Staff wear one ID card under a retracting reel and hold it to door readers. This piece holds the card.

1. Card: ISO/IEC 7810 ID-1, 85.6 x 54 x 0.76 mm, in landscape, with its face uncovered except at the edges.
2. The card goes in and out by hand, but must not fall out when the holder swings or is dropped.
3. It hangs from a soft strap 13 mm wide and 0.8 mm thick, looped through an opening above the card. One half of a press stud, 8.5 mm across and 2.8 mm thick with the strap, must pass through too. Other badge straps need at least 14 x 3 mm.
4. A snatch of 20 N on the holder, taken by the strap, must not break it.
5. Limits: 105 mm wide, 75 mm high, 10 g.
6. Fingerprints and scratches should not show.
7. 50,000 a year, cheap, from a mould without slides.

An open tray shows the card's face and, unlike a closed sleeve, needs no long thin core. I mould it in polypropylene, which bends without cracking, with a frosted surface that hides scratches. Frosted walls have 3° of draft.

The pocket is 86.8 x 54.8 mm, with a 1.2 mm back and a rim 1 mm above it. Two lips 48.5 mm long stand 50.5 mm apart over the card's long edges and overlap it by at least 1.3 mm. There is 1 mm beneath them for the 0.76 mm card. Windows through the back let one mould half form their undersides.

The card bows over the end rim and drops flat, and the rim then stops it sliding. A gap 20.5 mm wide at the right, cut 12 mm in through rim and back, lets a thumb lift it out.

The tab is 1.6 mm thick with an 18 x 3 mm slot. As a simple beam, the bridge above it sees 10 x (9 - 3.25) / 2.3 = 25 MPa at 20 N; PP yields at roughly 30 MPa.

The part in CadQuery (millimetres):

```python
"""Card holder."""

import math

import cadquery as cq

FIT = 0.15
ROUND = 0.3
POCKET = (86.8, 54.8, 1.5)  # takes an ID-1 card
HOLDER_W, HOLDER_H, HOLDER_R, RIM_EDGE, RIM_GAP = 91.6, 60.6, 4, 0.5, 20.5
LIP_L, LIP_APART, LIP_W, LIP_R = 48.5, 50.5, 4.8, 3
EAR_H, EAR_TOP, EAR_ROOT, EAR_R = 6.4, 30, 74, 15
SLOT_W, SLOT_H, SLOT_Y, HOLE_W, HOLES_APART = 18, 3, 32.2, 3.6, 29  # badge strap slot, 14 x 3 at least
BACK_T = 1.2
UNDER_LIP = 1
LIP_T = 1
EAR_T = 1.6
THUMB = 12
WINDOW_PLAY = 0.5
FROST_DRAFT = 3  # on the frosted walls and where steel shuts on steel
RIM_H = BACK_T + UNDER_LIP


def rounded_rect(width, height, radius):
    return cq.Sketch().rect(width, height).vertices().fillet(radius)


def lip_windows():
    """The room under both lips, open through the back"""
    inner, outer = LIP_APART / 2 - WINDOW_PLAY, POCKET[1] / 2 + FIT
    grow = 2 * RIM_H * math.tan(math.radians(FROST_DRAFT))  # the windows are widest at the back
    middle = (outer + inner) / 2
    return (
        cq.Workplane("XY")
        .pushPoints([(0, -middle), (0, middle)])
        .rect(LIP_L + 2 * WINDOW_PLAY + grow, outer - inner + grow)
        .extrude(RIM_H, taper=FROST_DRAFT)
        # the rim is cored out where it carries a lip
        .pushPoints([(0, -POCKET[1] / 2), (0, POCKET[1] / 2)])
        .rect(LIP_L - 2 * LIP_R + grow, 2 * BACK_T + grow)
        .extrude(RIM_H, taper=FROST_DRAFT)
    )


top = HOLDER_H / 2

# hanging tab
ear = (
    cq.Sketch()
    .polygon([
        (-EAR_ROOT / 2, top), (-EAR_ROOT / 2, top - BACK_T), (EAR_ROOT / 2, top - BACK_T), (EAR_ROOT / 2, top),
        (EAR_TOP / 2, top + EAR_H), (-EAR_TOP / 2, top + EAR_H), (-EAR_ROOT / 2, top),
    ])
    .vertices(">Y")
    .fillet(EAR_R)
)
slots = (
    cq.Workplane("XY", origin=(0, SLOT_Y, 0))
    .slot2D(SLOT_W, SLOT_H)
    .extrude(EAR_T, taper=-FROST_DRAFT)
    .pushPoints([(-HOLES_APART / 2, 0), (HOLES_APART / 2, 0)])
    .slot2D(HOLE_W, SLOT_H)
    .extrude(EAR_T, taper=-FROST_DRAFT)
)
holder = (
    cq.Workplane("XY")
    .placeSketch(ear)
    .extrude(EAR_T, taper=FROST_DRAFT)
    .cut(slots)
    .faces(">Z")
    .edges()
    .fillet(ROUND)
)

# tray
tray = (
    cq.Workplane("XY")
    .placeSketch(rounded_rect(HOLDER_W, HOLDER_H, HOLDER_R))
    .extrude(RIM_H, taper=FROST_DRAFT)
)
pocket = (
    cq.Workplane("XY", origin=(0, 0, BACK_T))
    .placeSketch(rounded_rect(*POCKET))
    .extrude(UNDER_LIP, taper=-FROST_DRAFT)
)
holder = holder.union(tray).cut(pocket).faces(">Z").edges().fillet(RIM_EDGE)

lip_y = (LIP_APART + LIP_W) / 2
lips = (
    cq.Sketch()
    .push([(0, -lip_y), (0, lip_y)])
    .rect(LIP_L, LIP_W)
    .reset()
    .vertices("not (<Y or >Y)")
    .fillet(LIP_R)
)
holder = (
    holder.union(
        cq.Workplane("XY", origin=(0, 0, BACK_T))
        .placeSketch(lips)
        .extrude(UNDER_LIP + LIP_T, taper=FROST_DRAFT)
    )
    .faces(">Z")
    .edges()
    .fillet(RIM_EDGE)
    .cut(lip_windows())
)

# gap in the rim
gap = (
    cq.Workplane("XY", origin=(HOLDER_W / 2, 0, 0))
    .placeSketch(rounded_rect(2 * THUMB, RIM_GAP, THUMB * 2 / 3))
    .extrude(RIM_H, taper=-FROST_DRAFT)
)

result = holder.cut(gap)
```
